At 200,000 a year, this gear takes the first reduction, 50 to 1, in the wheel drives of a window cleaning robot. It meshes with a brass worm, single start, right hand, module 0.6 and 6 mm pitch diameter, that turns at 6,000 rpm on an axis square to its own, 18 mm away and 3 mm above its underside. It sits permanently on the hub of a brass pinion: 7 mm across, 6 mm long, knurled, with a groove 2 mm wide and 0.3 mm deep halfway up. Up to 0.48 N m passes into that hub when the drive stalls, and another gear runs 0.7 mm below the underside. Grease is packed in once, for life.

Fifty teeth of module 0.6 give a 30 mm pitch diameter, which with the worm's 6 mm fills the 18 mm between axes. The teeth slant by 5.7°, the worm's lead angle, so they lie along its thread.

At stall they carry 0.48 / 0.015 = 32 N. Over the 6 mm width that is about 22 MPa at a root, which acetal can take for short stalls, and it slides well on brass.

I mould the wheel round the pinion's hub, where knurl and groove lock it; a press fit in plastic would relax. The body is dished from above to a 2.4 mm web, with about 2 mm of wall round the hub and a rim of similar thickness under the teeth, so it shrinks evenly. The underside stays flat above the neighbouring gear. Moulding alone wouldn't centre the teeth well enough, so they are hobbed afterwards, true to the pinion's bore.

CAD program (CadQuery, mm):

```python
"""Worm wheel."""

import math
import cadquery as cq

PINION_HUB_D = 7                          # knurled and grooved; the worm wheel is moulded round it
WORM_M = 0.6
WORM_TEETH = 50
WORM_PITCH_D = 6
WORM_BACKLASH = 0.1
WORM_LEAD = math.pi * WORM_M
HELIX_LEAD = WORM_LEAD * WORM_TEETH * WORM_PITCH_D / WORM_M      # of the worm wheel's teeth, which slant at the worm's lead angle
WORM_WHEEL_W = 6
BUSH_GROOVE = (2, 0.3)


def gear_outline(module, teeth, backlash=0.0, phase=0.0):
    """Involute teeth at 20 degrees, the first one phase degrees from +x."""
    alpha, pitch = math.radians(20), module * teeth / 2
    base, tip, root = pitch * math.cos(alpha), pitch + module, pitch - module * 1.25
    involute = lambda a: math.tan(a) - a
    thick = module * math.pi / 2 - backlash
    half = lambda r: thick / (2 * pitch) + involute(alpha) - involute(math.acos(min(base / r, 1)))
    radii = [root + (tip - root) * k / 3 for k in range(4)]

    def spot(k, r, side):
        angle = math.radians(phase + k * 360 / teeth) + side * half(r)
        return r * math.cos(angle), r * math.sin(angle)

    outline = cq.Workplane("XY").moveTo(*spot(0, root, -1))
    for k in range(teeth):
        if k:
            outline = outline.lineTo(*spot(k, root, -1))
        outline = (
            outline
            .spline([spot(k, r, -1) for r in radii[1:]], includeCurrent=True)
            .lineTo(*spot(k, tip, 1))
            .spline([spot(k, r, 1) for r in radii[-2::-1]], includeCurrent=True)
        )
    return outline.close()


def knurled_skin(d, z0, z1):
    """The outside of an insert, from foot to top: two knurled lands and a groove between them."""
    r, (wide, deep), mid = d / 2, BUSH_GROOVE, (z0 + z1) / 2
    return [(r, z0), (r, mid - wide / 2), (r - deep, mid - wide / 2), (r - deep, mid + wide / 2), (r, mid + wide / 2), (r, z1)]


def worm_wheel_on(rim):
    """The worm wheel's dish and hub, on a toothed rim."""
    top, web, hub, dish = WORM_WHEEL_W, 2.4, PINION_HUB_D / 2 + 2, WORM_M * WORM_TEETH / 2 - 2.6
    section = (
        cq.Sketch()
        .polygon([(hub, top), (dish, top), (dish - 0.2, web), (hub + 0.2, web), (hub, top)])
        .vertices("<Y")
        .fillet(1.2)
        .reset()
    )
    recess = cq.Workplane("XZ").placeSketch(section).revolve(360, (0, 0, 0), (0, 1, 0))
    bore = (
        cq.Workplane("XZ")
        .polyline([(0, 0), *knurled_skin(PINION_HUB_D, 0, top), (0, top)])
        .close()
        .revolve(360, (0, 0, 0), (0, 1, 0))
    )
    return rim.cut(recess).cut(bore)


def make_worm_wheel():      # helical, right hand
    twist = 360 * WORM_WHEEL_W / HELIX_LEAD
    foot = gear_outline(WORM_M, WORM_TEETH, backlash=WORM_BACKLASH, phase=-twist / 2)
    return worm_wheel_on(foot.twistExtrude(WORM_WHEEL_W, twist))


result = make_worm_wheel()
```
